This is the rear half of a toy robot's left arm, from shoulder pivot to cuff, with no joint between; 100,000 a year. Measures are in mm from the robot's middle (x), the arm's seam (y, to the back) and the floor (z). The pivot turns about z 162 in a 12.7 bore that runs from x 30.9 to 34.5, with a 10 x 1.5 O-ring for friction. An armour with a 1.7 wall at x 34.8 to 36.5 must turn with it, through a hole 14.2 high and 6.7 deep behind the seam. At the wrist (x 73.8, z 95.5, tilted 12.5 degrees) the hand has a neck 14 wide that reaches 6 behind the seam, ending in a flange 18 wide. Two 2.3 x 8 screws enter from behind at x 54, z 160 and x 71, z 110; round each, the front half has a spigot 3.8 across that reaches 0.8 behind the seam. A plate on the outside of the forearm has a 2.3 peg, which lies on the seam at z 130.5 and reaches in to x 79.7. A child may pull the hand sideways with 70 N, 80 below the pivot.

Pivot, armour and hand can all be trapped between two halves, so none needs a fastener of its own. The half is moulded in ABS with a 1.5 mm wall.

At the shoulder it forms half of a 12.4 mm journal, grooved to 10.2 mm so that the ring is squeezed 0.25 mm. A flange 15.2 mm across and 2.4 mm thick hooks behind the bore, and a flat key, 14 mm high and 6.6 mm deep, drives the armour. A small bore down the stub thins its section for moulding. The cuff's end wall has a slot 14.6 mm wide that shuts in the hand's neck.

The screws sit in 7.2 mm wells, with their heads 2.2 mm from the seam, and a 0.95 mm rib joins the wells.

The weak point is the groove: 70 N x 80 mm on a 10.2 mm section is 54 MPa, above what ABS bears. The armour has to land on the torso and share the load, which a pull test must prove.

The model, in FreeCAD:

```python
"""Left arm back."""

import math
import FreeCAD as App
import Part
from FreeCAD import Vector

WALL = 1.5
DRAFT, SHELL_DRAFT, PIN_DRAFT = 1, 1.5, 0.8
PLAY = 0.2
LINE_W, LINE_DEPTH = 0.7, 0.4  # panel lines
PEG_HOLE = 2.5
FAR = 60
CLEAR = 2.5
WELL_D = 7.2
WELL_BORE = 5
SPIGOT_D, SPIGOT_H, SEAT = 3.8, 0.8, 2.2  # SEAT: from the parting to the screw's head
BIG_RING, CORD, GROOVE_W, SQUEEZE = 10, 1.5, 2, 0.25
BEARING_L = 3.6
FLANGE_R = 7.6
ARM_FLANGE_T = 2.4  # the arms carry no wires and turn all round on their rings, so that a child can't wring a stub off against a stop
SHOULDER_X = 34.5
SHOULDER_Z = 162
ARMOUR_X = SHOULDER_X + 0.3
ARM_KEY = (7, 6.6)
UPPER_ARM = (None, (12, "dome"), ((125, 130), 55.5, 74, 9.5, 2.1), ((134, 139), 52.5, 71, 9.6, 2.1), ((144, 149), 48, 67.5, 10, 2.1), ((152, 156), 42, 66, 12.3, 2.1), ((172, 174), 39.5, 65, 13, 2.1))
ELBOW = (None, (1, "flat"), ((118, 122), 54.5, 77, 11.3, 2.1), ((126, 130), 52.3, 75, 11.4, 2.1), ((133.5, 138.5), 50.6, 73, 11.2, 2.1))
FOREARM = (None, (1, "flat"), ((97, 105), 54, 90, 16.5, 2.4), ((110, 118), 52, 87, 16.5, 2.4), ((122, 128), 51, 82.3, 14.3, 2.2), ((134, 138), 50.3, 77, 12, 2.1), ((146.5, 148.5), 52, 72, 10.5, 2.1))
SCOOP = ((44, 136), (52, 128.5), (56, 124), (63, 122.3, 6), (69, 126, 6), (71, 134), (68.5, 148), (68, 155), (44, 155))
FOREARM_LINE = ((64.8, 124.5), (71.6, 117.6))
CUFF = ((1.3, "flat"), (1.3, "flat"), ((91.5, 99.5), 55.8, 91.8, 16.8, 2.4), ((97, 105.3), 53.8, 91.8, 17.8, 2.4), ((103, 111.3), 51.9, 91.6, 18.5, 2.4))
WRIST, WRIST_TILT, WRIST_HALF, WRIST_Y = (73.8, 95.5), 12.5, 7, 6
ARM_SCREWS, ARM_RIB = ((54, 160), (71, 110)), ((54.6, 158.4), (70.4, 111.6))
PLATE_PEG = (0, 130.5)
X, Y = Vector(1, 0, 0), Vector(0, 1, 0)


def lean(degrees):
    return math.tan(math.radians(degrees))


def running(lengths):
    """The running total of lengths, from 0."""
    out = [0]
    for length in lengths:
        out.append(out[-1] + length)
    return out


def spline(points, start, end):
    """A cubic spline through points at the parameters 0, 1, 2..., with these end tangents."""
    n = len(points) - 1
    head, tail = points[0] + start * (1 / 3), points[-1] - end * (1 / 3)
    main = [7.0] + [8.0] * (n - 3) + [7.0]
    right = [p * 12 for p in points[1:-1]]
    right[0] = right[0] - head * 3
    right[-1] = right[-1] - tail * 3
    for i in range(1, n - 1):
        f = 2 / main[i - 1]
        main[i] -= 2 * f
        right[i] = right[i] - right[i - 1] * f
    inner = [right[-1] * (1 / main[-1])]
    for i in range(n - 3, -1, -1):
        inner.append((right[i] - inner[-1] * 2) * (1 / main[i]))
    curve = Part.BSplineCurve()
    curve.buildFromPolesMultsKnots([points[0], head] + inner[::-1] + [tail, points[-1]], [4] + [1] * (n - 1) + [4], [float(k) for k in range(n + 1)], False, 3)
    return curve.toShape()


def arch(row, slope, skew):
    """Half a section as a spline: it stands on the parting, and leans in by the draft."""
    u0, v0, u1, v1, high, n = row
    half = math.hypot(u1 - u0, v1 - v0) / 2
    across = Vector(u1 - u0, 0, v1 - v0).normalize()
    up, tip = Vector(-across.z * skew, 1, across.x * skew), min(slope * high, 0.6 * half)
    fine = []
    for k in range(241):
        c = math.cos(k * math.pi / 240)
        rise = math.sin(k * math.pi / 240) ** (2 / n) if 0 < k < 240 else 0
        fine.append(((half - tip * rise) * math.copysign(abs(c) ** (2 / n), c), high * rise))
    run = running([math.dist(p, q) for p, q in zip(fine, fine[1:])])
    flat = [fine[0]]
    for k in range(1, 16):
        s = run[-1] * k / 16
        i = sum(r <= s for r in run) - 1
        t = (s - run[i]) / (run[i + 1] - run[i])
        flat.append([p + (q - p) * t for p, q in zip(fine[i], fine[i + 1])])
    flat.append(fine[-1])
    middle = Vector((u0 + u1) / 2, 0, (v0 + v1) / 2)
    ways = [(up * (high * way) - across * tip).normalize() * (run[-1] / 16) for way in (1, -1)]
    return spline([middle + across * s + up * h for s, h in flat], *ways)


def closing(row, depth, how):
    """Rows that close an end over depth: as a "dome", or "flat" with an edge of that radius."""
    u0, v0, u1, v1, high, n = row
    half = math.hypot(u1 - u0, v1 - v0) / 2
    du, dv, out = (u1 - u0) / half / 2, (v1 - v0) / half / 2, []
    for f in (0.1, 0.25, 0.4, 0.55, 0.7, 0.85, 0.95, 1) if how == "dome" else (0.3, 0.7, 1):
        on = depth * (1 - math.sqrt(1 - f * f))
        a, h = (s * f if how == "dome" else s - abs(depth) * (1 - f) for s in (half, high))
        u, v = (u0 + u1) / 2 - dv * on, (v0 + v1) / 2 + du * on
        out.append((u - du * a, v - dv * a, u + du * a, v + dv * a, h, n))
    return out


def even(rows, count):
    """Rows at even steps, on curves through the given ones that never overshoot."""
    steps = [max(math.dist(a[:2], b[:2]), math.dist(a[2:4], b[2:4]), math.hypot(b[1] - a[1], b[4] - a[4])) for a, b in zip(rows, rows[1:])]
    rates = [[(q - p) / h for p, q in zip(a, b)] for a, b, h in zip(rows, rows[1:], steps)]
    slopes = [rates[0], *([2 * p * q / (p + q) if p * q > 0 else 0 for p, q in zip(a, b)] for a, b in zip(rates, rates[1:])), rates[-1]]
    ends, out = running(steps), []
    for i in range(count):
        s = ends[-1] * i / (count - 1)
        k = min(sum(e <= s for e in ends), len(steps)) - 1
        t, h = (s - ends[k]) / steps[k], steps[k]
        out.append([(1 + 2 * t) * (1 - t) ** 2 * a + t * (1 - t) ** 2 * h * p + t * t * (3 - 2 * t) * b + t * t * (t - 1) * h * q for a, b, p, q in zip(rows[k], rows[k + 1], slopes[k], slopes[k + 1])])
    return out


def body(form, inset=0.0):
    """A smooth half solid on the parting through the form's rows, less inset all round."""
    start, end, *given = form
    rows = [(u0, v0, u1, v1, high, n) for (v0, v1), u0, u1, high, n in given]
    laid = []
    for k, r in enumerate(rows):
        a, b = rows[max(k - 1, 0)], rows[min(k + 1, len(rows) - 1)]
        across = Vector(r[2] - r[0], r[3] - r[1], 0).normalize()
        runs = [Vector(b[i] - a[i], b[i + 1] - a[i + 1], 0) for i in (0, 2)]
        p, q = (across * (inset * t.Length / abs(across.cross(t).z)) for t in runs)
        step = abs(across.cross(runs[0] + runs[1]).z) / 2
        shift = Vector(-across.y, across.x, 0) * ((k == 0) * (inset if start else -inset) - (k == len(rows) - 1) * (inset if end else -inset))
        laid.append((r[0] + p.x + shift.x, r[1] + p.y + shift.y, r[2] - q.x + shift.x, r[3] - q.y + shift.y, r[4] - inset * math.hypot(1, (b[4] - a[4]) / step), r[5]))
    first = closing(laid[0], max(start[0] - inset, 0.5), start[1]) if start else laid[:1]
    last = closing(laid[-1], -max(end[0] - inset, 0.5), end[1])[::-1] if end else laid[-1:]
    rows, sections = even(first + laid[1:-1] + last, 4 * len(given) + 10), []
    for k, r in enumerate(rows):
        a, b = rows[max(k - 1, 0)], rows[min(k + 1, len(rows) - 1)]
        step = max(math.hypot(b[0] + b[2] - a[0] - a[2], b[1] + b[3] - a[1] - a[3]) / 2, 0.01)
        slope = lean(SHELL_DRAFT) * min(max(math.dist(a[:2], b[:2]), math.dist(a[2:4], b[2:4])) / step, 4)
        skew = lean(DRAFT) * (1 - 2 * k / (len(rows) - 1))
        sections.append(Part.Wire([arch(r, slope, skew)]))
    skin = Part.makeLoft(sections, False, False, False, 8).Faces[0]
    rails = [e for e in skin.Edges if abs(e.CenterOfMass.y) < 1e-3]
    bows = [e for e in skin.Edges if abs(e.CenterOfMass.y) >= 1e-3]
    chords = [Part.makeLine(e.Vertexes[0].Point, e.Vertexes[-1].Point) for e in bows]
    floor = Part.Face(Part.Wire([rails[0], chords[0], rails[1], chords[1]]))
    shell = Part.makeCompound([skin, floor] + [Part.Face(Part.Wire([e, c])) for e, c in zip(bows, chords)])
    shell.sewShape()
    solid = Part.makeSolid(shell.Shells[0])
    if not solid.isValid():
        solid.fix(1e-7, 1e-7, 1e-7)
    return solid


def rect(u0, u1, v0, v1):
    return ((u0, v0), (u1, v0), (u1, v1), (u0, v1))


def stroke(line, width):
    """The outline of a band of that width along a line."""
    (u0, v0), (u1, v1) = line
    k = width / 2 / math.hypot(u1 - u0, v1 - v0)
    du, dv = (v0 - v1) * k, (u1 - u0) * k
    return ((u0 + du, v0 + dv), (u1 + du, v1 + dv), (u1 - du, v1 - dv), (u0 - du, v0 - dv))


def outline(points, level, grow=0.0):
    """A closed wire at y = level through (x, z) or (x, z, corner radius), grown all round."""
    at = [Vector(p[0], p[1], 0) for p in points]
    turn = math.copysign(1, sum(a.cross(b).z for a, b in zip(at, at[1:] + at[:1])))
    corners = []
    for k, p in enumerate(at):
        a, b = (p - at[k - 1]).normalize(), (at[(k + 1) % len(at)] - p).normalize()
        c = p + Vector((a + b).y, -(a + b).x, 0) * (turn * grow / (1 + a.dot(b)))
        if len(points[k]) > 2:
            half = a.getAngle(b) / 2
            r = max(points[k][2] + grow * turn * math.copysign(1, a.cross(b).z), 0.1)
            corner = (c - a * (r * math.tan(half)), c + (b - a).normalize() * (r * (1 / math.cos(half) - 1)), c + b * (r * math.tan(half)))
        else:
            corner = (c,)
        corners.append([Vector(q.x, level, q.y) for q in corner])
    edges = []
    for c, d in zip(corners, corners[1:] + corners[:1]):
        if len(c) > 1:
            edges.append(Part.Arc(*c).toShape())
        edges.append(Part.makeLine(c[-1], d[0]))
    return Part.Wire(edges)


def prism(points, root, tip, draft=DRAFT, grow=0.0, true_at=None):
    """An outline drawn from root to tip, narrowing by the draft; it has its sizes at true_at, or at the root."""
    true_at = root if true_at is None else true_at
    return Part.makeLoft([outline(points, y, grow - lean(draft) * (y - true_at)) for y in (root, tip)], True, True)


def turned(profile, centre, axis, out, angle=360):
    """A profile (radius, level) turned about an axis, starting from the direction out."""
    points = [centre + out * r + axis * level for r, level in profile]
    return Part.Face(Part.makePolygon(points + points[:1])).revolve(centre, axis, angle)


def wells(places):
    """Posts that take the screws' heads."""
    return [Part.makeCone(WELL_D / 2, WELL_D / 2 + FAR * lean(PIN_DRAFT), FAR, Vector(x, 0, z), Y) for x, z in places]


def well_holes(places):
    step = ((0, 0), (SPIGOT_D / 2 + 0.1, 0), (SPIGOT_D / 2 + 0.08, SPIGOT_H + 0.1), (CLEAR / 2, SPIGOT_H + 0.1), (CLEAR / 2, SEAT), (WELL_BORE / 2, SEAT), (WELL_BORE / 2 + FAR * lean(PIN_DRAFT), FAR), (0, FAR))
    return [turned(step, Vector(x, 0, z), Y, X) for x, z in places]


def panel_line(form, line):
    return prism(stroke(line, LINE_W), 1, FAR, 0).cut(body(form, LINE_DEPTH))


def journal(ring, start):
    """The profile of a pivot's journal, with the groove of its friction ring."""
    r, floor, land = bearing(ring) / 2 - 0.15, ring / 2 + 0.1, (BEARING_L + 2 * PLAY - GROOVE_W) / 2
    return ((r, start + land), (floor, start + land + 0.05), (floor, start + land + GROOVE_W - 0.05), (r, start + land + GROOVE_W))


def bearing(ring):
    return ring + 0.2 + 2 * (CORD - SQUEEZE)


def arm_key():
    return prism(rect(ARMOUR_X - 0.1, ARMOUR_X + 2.2, SHOULDER_Z - ARM_KEY[0], SHOULDER_Z + ARM_KEY[0]), 0, ARM_KEY[1])


def wrist(points):
    """An outline laid square to the cuff, from the middle of its end."""
    c, s = math.cos(math.radians(WRIST_TILT)), math.sin(math.radians(WRIST_TILT))
    return tuple((WRIST[0] + u * c - v * s, WRIST[1] + u * s + v * c) for u, v in points)


def arm_skin(inset=0.0):
    """Upper arm, elbow, forearm and cuff in one; the elbow doesn't bend."""
    skin = body(FOREARM, inset).cut(prism(SCOOP, -1, FAR, -3, inset, 12))
    for form in (ELBOW, UPPER_ARM, CUFF):
        skin = skin.fuse(body(form, inset)).removeSplitter()
    return skin


def arm_bores():
    bore = ((0, SHOULDER_X - 7), (1.4, SHOULDER_X - 7), (1.5, ARMOUR_X + 0.6), (2.6, ARMOUR_X + 3.2), (5.5, ARMOUR_X + 5.5), (5.5, 47), (0, 47))
    return [prism(wrist(rect(-WRIST_HALF, WRIST_HALF, -1, 3)), -1, WRIST_Y + 0.1, grow=0.3),
            turned(bore, Vector(0, 0, SHOULDER_Z), X, Vector(0, -1, 0)),
            Part.makeCylinder(PEG_HOLE / 2, 7, Vector(77, *PLATE_PEG), X)]


def arm_stub():
    """Half the shoulder's pivot: key for the armour, journal and flange."""
    inner = SHOULDER_X - BEARING_L - PLAY
    r = bearing(BIG_RING) / 2 - 0.15
    profile = ((0, inner - 0.5), (r, inner - 0.5), *journal(BIG_RING, inner), (r, ARMOUR_X + 2.1), (8.6, ARMOUR_X + 2.1), (8.6, 47), (0, 47))
    stub = turned(profile, Vector(0, 0, SHOULDER_Z), X, Vector(0, 0, -1), 180)
    flange = Part.makeCylinder(FLANGE_R, ARM_FLANGE_T, Vector(inner - ARM_FLANGE_T, 0, SHOULDER_Z), X)
    flange = flange.common(prism(rect(inner - ARM_FLANGE_T + 0.01, inner - 0.01, 140, 180), 0, 14, 0.6))
    return stub.fuse(flange).removeSplitter().fuse(arm_key()).removeSplitter()


def arm_half(posts):
    """A shell with half of the shoulder's pivot, and a rib from post to post."""
    rib = prism(stroke(ARM_RIB, 0.95), 0.3, FAR, -0.6)
    half = arm_skin().fuse(arm_stub()).removeSplitter()
    half = half.cut(arm_skin(WALL).cut(posts + [rib]))
    half = half.cut(arm_bores())
    return half.cut(panel_line(FOREARM, FOREARM_LINE))


def make_left_arm_back():
    return arm_half(wells(ARM_SCREWS)).cut(well_holes(ARM_SCREWS)).removeSplitter()


result = make_left_arm_back()
Part.show(result)
```
